A thin sensor disc tells a valve's controller where the shaft stands. Design the part that holds the disc on the 6 mm shaft, square and at a fixed angle. 600 a year.

Measure from the end face of the shaft's ball bearing, towards the motor, and count angles anticlockwise as seen from the bearing:
- The bearing's inner ring is 8.2 mm outside; nothing may touch its outer parts.
- The housing's face is at 0.3 mm, with a 13 mm bore round the bearing.
- The disc's near face is at 8.8. It is 0.5 thick and held by two M2 x 4 screws, at 5.2 mm radius and 0°, and at 5.6 mm and 200°.
- The shaft has a flat, 2.5 mm from its axis and 4 long, centred at 5.3 and facing 40°, for an M3 x 4 set screw.
- When the valve is opened, springs push the shaft towards the housing. This part must stop it after 1.5 mm.
- Light gates stand 11.5 mm from the axis.

Squareness of the disc matters most, so the 6 mm bore and the disc's seat are cut in one chucking. The part is turned from 303 bar, then drilled and tapped in a jig.

It has two diameters. A nose, 8 mm across and 1.8 long, rests on the bearing's 8.2 inner ring only, which fixes the disc's place without measuring. The body is 15 across and 7 long. It starts 1.5 mm from the housing and is wider than the 13 mm bore, so it becomes the stop when the valve is opened. At 7.5 mm radius it stays 4 mm inside the light gates.

The two M2 holes go right through the body and pass just outside the nose. Their uneven radii and angles let the disc fit one way only. The M3 hole at 40° misses the nearer M2 thread by 0.8 mm, and its 4 mm screw on the flat ends 1 mm below the surface.

CAD program (FreeCAD, mm):

```python
"""Disc collar.

z = 0 is the disc's seat, 8.8 from the bearing's end face, and z runs towards the bearing.
Names that end in _X are places along the valve, counted from the motor's mounting plate towards the bearing.
"""

import math
import FreeCAD as App
import Part
from FreeCAD import Vector

LEAD_IN = 0.3
POST_L = 41
HOUSING_X = POST_L
REAR_BEARING_X = HOUSING_X + 0.3
SHAFT_D = 6
DISC_X = 32
DISC_T = 0.5
COLLAR_D = 15
COLLAR_L = 7
COLLAR_SCREW_ANGLE = 40
COLLAR_NOSE_D = 8  # stops on the rear bearing's inner ring
DISC_SCREWS = ((5.2, 0), (5.6, 200))
COLLAR_X = DISC_X + DISC_T


def polar(radius, angle):
    return radius * math.cos(math.radians(angle)), radius * math.sin(math.radians(angle))


def section(*points):
    """Half of a round piece, as (diameter, z), ready to revolve."""
    corners = [Vector(d / 2, 0, z) for d, z in points]
    return Part.Face(Part.makePolygon(corners + corners[:1]))


DISC_SCREW_AT = [polar(r, a) for r, a in DISC_SCREWS]
COLLAR_END = REAR_BEARING_X - COLLAR_X
COLLAR_OUTSIDE = [(COLLAR_D - 2 * LEAD_IN, 0), (COLLAR_D, LEAD_IN), (COLLAR_D, COLLAR_L - LEAD_IN), (COLLAR_D - 2 * LEAD_IN, COLLAR_L), (COLLAR_NOSE_D, COLLAR_L), (COLLAR_NOSE_D, COLLAR_END)]

half = section(*COLLAR_OUTSIDE, (SHAFT_D + 2 * LEAD_IN, COLLAR_END), (SHAFT_D, COLLAR_END - LEAD_IN), (SHAFT_D, LEAD_IN), (SHAFT_D + 2 * LEAD_IN, 0))
collar = half.revolve(Vector(0, 0, 0), Vector(0, 0, 1), 360)
for x, y in DISC_SCREW_AT:
    collar = collar.cut(Part.makeCylinder(1, COLLAR_END + 2, Vector(x, y, -1)))
collar = collar.cut(Part.makeCylinder(3 / 2, COLLAR_D, Vector(0, 0, COLLAR_L / 2), Vector(*polar(1, COLLAR_SCREW_ANGLE), 0)))

result = collar
Part.show(result)
```
